This housing closes a 315 mm round robot vacuum from above, forms its rear outer wall down to the chassis at z 21, and surrounds a lift-out bin (floor z 0, x rearward from the disc's centre, 60,000 a year). The chassis offers six screw towers with tops at z 58, at (−107.5, ±63.5), (4.5, ±142.5) and (100, ±88), and carries the bin, which spans x −31.5 to 75.5 and y ±68.5 at z 20 and spreads 3° per side up to z 70, with air ducts standing against it up to z 63 in front and z 43 behind. Above lie a fixed front panel with 6 mm posts at (−112, ±45) and (−57, ±113), the front pair taking bumper blows from 2.5 kg at 0.3 m/s, and a lid whose 3 mm hinge pins turn at x −54, z 76.2, y ±94, under the panel; a moving bumper replaces the outer wall in front. The bin also has a key on its rear wall, at y −56 and reaching x 82.5, and a folding handle that turns at x 25, reaches 30 mm either way and, with its ears, stands out to y ±79.4 above z 67.5. The panel's button board, 18 × 80 mm, hangs through the deck at x −80, and a 10 × 2 mm magnet in the deck at x 122 holds the lid shut.

One ABS injection moulding can be deck, rear wall and bin well together, which saves joints where dust and water could leak. I keep every feature in the vertical pull, so the tool needs no slides.

The deck lies at z 76 and is 2.8 mm thick, stiffened by ribs 7 mm deep. The well follows the bin's 3° with 0.6 mm of play. It is open below, because the chassis carries the bin, and its two ports are open at the foot so that the shell can drop over the ducts. Small ramps above the ports guide the bin in.

Six bosses hang from the deck to z 58 and take 2.9 mm screws from below. The panel's posts stand in cups with 6.3 mm bores, so bumper blows go into the deck and not into the panel's screws. The hinge pins lie in 3.25 mm seats that are open on top: the lid drops in, and the panel then covers them.

The model, in CadQuery:

```python
"""Upper shell."""

import math
import cadquery as cq

RADIUS, HEIGHT, WALL, DRAFT = 157.5, 81, 2.8, 1
SEAM_Z = 21
RIM_Z = 78.3
SHOULDER = 9
DECK_Z, DECK_R = 76, 141
SHELL_END = -0.5
END_SLANT = 0.27
DISC_Z = 78.6
NOTCH = (137, 149, 12, 74.5)  # finger notch: from x, to x, half width, floor
TOWERS = [(-107.5, 63.5), (4.5, 142.5), (100, 88)]
TOWER_Z = 58
BIG = 2.9
SLEEVE, SLEEVE_D = (-112, 45), 6
BUTTON = (-80, 21.5)
KEY_BOARD = (18, 80)
PANEL_POSTS, PANEL_POST_Z = [SLEEVE, (-57, 113)], 71
HINGE = (-54, 76.2)
HINGE_Y = 94
HINGE_W = 18
NECK = (8.8, 12.8)
TAIL = 18
MAGNET, MAGNET_X, MAGNET_GAP = (10, 2), 122, 0.4  # the lid's catch
MOUTH = (11, 66)
BIN_X = (-31.5, 75.5)
BIN_Y = 68.5
BIN_Z = (20, 70)
BIN_TAPER = 3
BIN_KEY = (-56, 6.5)
WELL_GAP = 0.6
INLET, OUTLET = (-21, 21, 44, 58), (-38, 2, 25, 37.5)  # y from, y to, z from, z to
BIN_RIM = BIN_Y + (BIN_Z[1] - BIN_Z[0]) * math.tan(math.radians(BIN_TAPER))
HANDLE_X = 25
HANDLE_L = 30
HANDLE_ARM = 4.6
EAR_Y = BIN_RIM + 0.3
EAR_T = 3
EAR_Z = 67.5
HANDLE_Y = EAR_Y + EAR_T + 0.4 + HANDLE_ARM
RISER_Z = (20.2, 63)
FAN = (115, -18)
PLENUM_Z = 43
SIDES = (-1, 1)


def lean(height, draft=DRAFT):
    return height * math.tan(math.radians(draft))


def pair(*points):
    """Each point on the left, then on the right."""
    return [(x, side * y) for side in SIDES for x, y in points]


def block(x0, x1, y0, y1, z0, z1, r=0, draft=0):
    """A block from z0 to z1. It narrows on the way by the draft; a negative draft widens it."""
    length, width = abs(x1 - x0), abs(y1 - y0)
    if draft < 0:  # drawn from its wide end
        grow = lean(abs(z1 - z0), -draft)
        length, width = length + 2 * grow, width + 2 * grow
        r = r + grow if r else 0
        z0, z1, draft = z1, z0, -draft
    sketch = cq.Sketch().rect(length, width)
    if r:
        sketch = sketch.vertices().fillet(r)
    return (
        cq.Workplane("XY", origin=((x0 + x1) / 2, (y0 + y1) / 2, z0))
        .placeSketch(sketch)
        .extrude(z1 - z0, taper=draft)
    )


def revolved(*profile):
    """A profile of (r, z) revolved about z."""
    return cq.Workplane("XZ").polyline(profile).close().revolve(360, (0, 0), (0, 1))


def cone(d, z0, z1, draft=0):
    return revolved((0, z0), (d / 2, z0), (d / 2 - lean(abs(z1 - z0), draft), z1), (0, z1))


def placed(part, points):
    """A copy of the part at each point."""
    return cq.Workplane("XY").pushPoints(points).eachpoint(lambda loc: part.val().moved(loc))


def wall_r(z):
    return RADIUS - lean(z - SEAM_Z)


def bin_body(grow, z0, z1):
    """The bin's outside, grown all round, between two heights."""
    g = grow + lean(z0 - BIN_Z[0], BIN_TAPER)
    return block(BIN_X[0] - g, BIN_X[1] + g, -BIN_Y - g, BIN_Y + g, z0, z1, 7 + g, -BIN_TAPER)


def shell_body(t):
    """The shell's outer body (t = 0), or the room inside it; its wall runs all round."""
    foot = SEAM_Z - t
    body = revolved(
        (0, foot),
        (wall_r(foot) - t, foot),
        (wall_r(RIM_Z - t) - t, RIM_Z - t),
        (DECK_R - 0.4 + t, RIM_Z - t),
        (DECK_R - 0.6 + t, DECK_Z - t),
        (0, DECK_Z - t),
    )
    body = body.faces(">Z").edges(cq.selectors.RadiusNthSelector(-1)).fillet(SHOULDER - t)
    return body.cut(
        block(NOTCH[0] - t, NOTCH[1] + t, -NOTCH[2] - t, NOTCH[2] + t, RIM_Z + 0.1, NOTCH[3] - t, 5.5 + t, 12)
    )


def deck_body(t):
    body = revolved((0, 68 - t), (DECK_R + 0.15 - t, 68 - t), (DECK_R - t, DECK_Z - t), (0, DECK_Z - t))
    return body if t else body.faces(">Z").edges().fillet(1.2)


def rear_half(x):
    """What lies behind the slanted gap at the bumper's ends."""
    near, far = x - END_SLANT * (RADIUS - 130), x + END_SLANT * 7.5
    return (
        cq.Workplane("XY", origin=(0, 0, SEAM_Z - 3))
        .polyline([(near, -130), (far, -165), (170, -165), (170, 165), (far, 165), (near, 130)])
        .close()
        .extrude(HEIGHT - SEAM_Z + 3, taper=0.6)
    )


def handle_recess(side, grow):
    """Room in the deck for an arm of the bin's handle, folded either way."""
    reach = HANDLE_L + 3 + grow
    return block(
        HANDLE_X - reach, HANDLE_X + reach,
        side * BIN_Y, side * (HANDLE_Y + 0.8 + grow),
        EAR_Z - 0.5 - grow, DECK_Z + (-1 if grow else 1),
        1, -DRAFT,
    )


def key_slot(grow):
    """The slot in the well for the bin's key."""
    y, end = BIN_KEY[0], BIN_X[1] + BIN_KEY[1] + WELL_GAP
    return block(
        BIN_X[1] - 1, end + grow,
        y - 2 - grow, y + 2 + grow,
        BIN_Z[0] + (0.5 if grow else 0), DECK_Z + (-1 if grow else 1),
        draft=-0.7,
    )


def well_ramp(end, z, y):
    """A rib on the well's front (0) or rear (1) wall that leads the bin past the gasket below it."""
    at = lambda gap, z: (BIN_X[end] + (2 * end - 1) * (gap + lean(z - BIN_Z[0], BIN_TAPER)), z)
    return (
        cq.Workplane("XZ", origin=(0, y, 0))
        .polyline([at(1.5, z), at(0.2, z), at(0.2, z + 3), at(1, z + 11), at(1.5, z + 11)])
        .close()
        .extrude(0.8, both=True)
    )


under, half = DECK_Z - WALL, HINGE_W / 2
shell = (
    shell_body(0)
    .intersect(rear_half(SHELL_END))
    .union(deck_body(0).cut(rear_half(SHELL_END + 1)))
    .cut(shell_body(WALL).intersect(rear_half(SHELL_END - 1)))
    .cut(deck_body(WALL))
)

# bin well with ports for the two ducts
shell = shell.union(bin_body(WELL_GAP + WALL, BIN_Z[0] + 0.5, under + 1)).union(key_slot(2))
for side in SIDES:
    for x, end in ((-16, 87), (36, 87), (64, 122)):
        shell = shell.union(block(x, x + 1.7, side * 72, side * end, under + 1, under - 7, draft=0.6))
for y, end in ((-66, 120), (30, 134), (62, 122)):
    shell = shell.union(block(79, end, y, y + 1.7, under + 1, under - 7, draft=0.6))
for side in SIDES:
    shell = shell.union(handle_recess(side, 2.2))
shell = shell.cut(bin_body(WELL_GAP, BIN_Z[0], DECK_Z + 1)).cut(key_slot(0))
for side in SIDES:
    shell = shell.cut(handle_recess(side, 0))

ports = RISER_Z[1] + 0.5, PLENUM_Z + 0.5  # they follow the ducts, which close them
wide, narrow = MOUTH[1] / 2 + 3, INLET[1] + 6.7
shell = shell.cut(
    cq.Workplane("YZ", origin=(-45, 0, 0))
    .polyline([(-wide, BIN_Z[0]), (wide, BIN_Z[0]), (narrow, ports[0]), (-narrow, ports[0])])
    .close()
    .extrude(20)
)
shell = shell.cut(block(70, 90, FAN[1] - 29, FAN[1] + 29, BIN_Z[0], ports[1], draft=BIN_TAPER))
for end, port in enumerate((INLET, OUTLET)):
    for y in (port[0] + 6, port[1] - 6):
        shell = shell.union(well_ramp(end, ports[end], y))

# screw towers, their pilot holes with a lead-in chamfer
pilot_r = round(0.82 * BIG, 1) / 2
boss = cone(2.1 * BIG, TOWER_Z, under + 2.4, -0.6)
pilot = revolved(
    (0, TOWER_Z),
    (pilot_r + 0.3, TOWER_Z),
    (pilot_r, TOWER_Z + 0.3),
    (pilot_r - lean(under - TOWER_Z, 0.55), under),
    (0, under),
)
shell = shell.union(placed(boss, pair(*TOWERS))).cut(placed(pilot, pair(*TOWERS)))

# cups for the panel's posts
posts = pair(*PANEL_POSTS)
shell = (
    shell.union(placed(cone(10, under + 1, PANEL_POST_Z - 2, DRAFT), posts))
    .cut(placed(cone(SLEEVE_D + 0.3, PANEL_POST_Z, DECK_Z + 1, -DRAFT), posts))
    .cut(placed(cone(3.4, PANEL_POST_Z - 3, PANEL_POST_Z + 1), posts))
)

# slots of the hinges, between two ribs
for x, y in pair((HINGE[0], HINGE_Y)):
    for rib_y in (y - half - 1.6, y + half + 1.6):
        shell = shell.union(
            block(x - 8, x + TAIL + 6, rib_y - 0.85, rib_y + 0.85, under + 1, under - 4, draft=0.6)
        )
    shell = shell.cut(
        block(x - 10, x + NECK[1] + 0.6, y - half - 0.3, y + half + 0.3, under - 1, DECK_Z + 1)
    )
    shell = shell.cut(
        cq.Workplane("XZ", origin=(x, y, HINGE[1])).circle(3.25 / 2).extrude(half + 3.6, both=True)
    )

seat = DISC_Z - 2 * MAGNET[1] - MAGNET_GAP
shell = shell.union(placed(cone(MAGNET[0] + 3.6, under + 0.5, seat - 1.8, DRAFT), [(MAGNET_X, 0)]))
shell = shell.cut(placed(cone(MAGNET[0] + 0.2, seat, DECK_Z + 1, -DRAFT), [(MAGNET_X, 0)]))

key_l, key_w = KEY_BOARD[0] + 6, KEY_BOARD[1] + 3
shell = shell.cut(
    block(BUTTON[0] - key_l / 2, BUTTON[0] + key_l / 2, -key_w / 2, key_w / 2, under - 1, DECK_Z + 1, 3)
)

result = shell
```
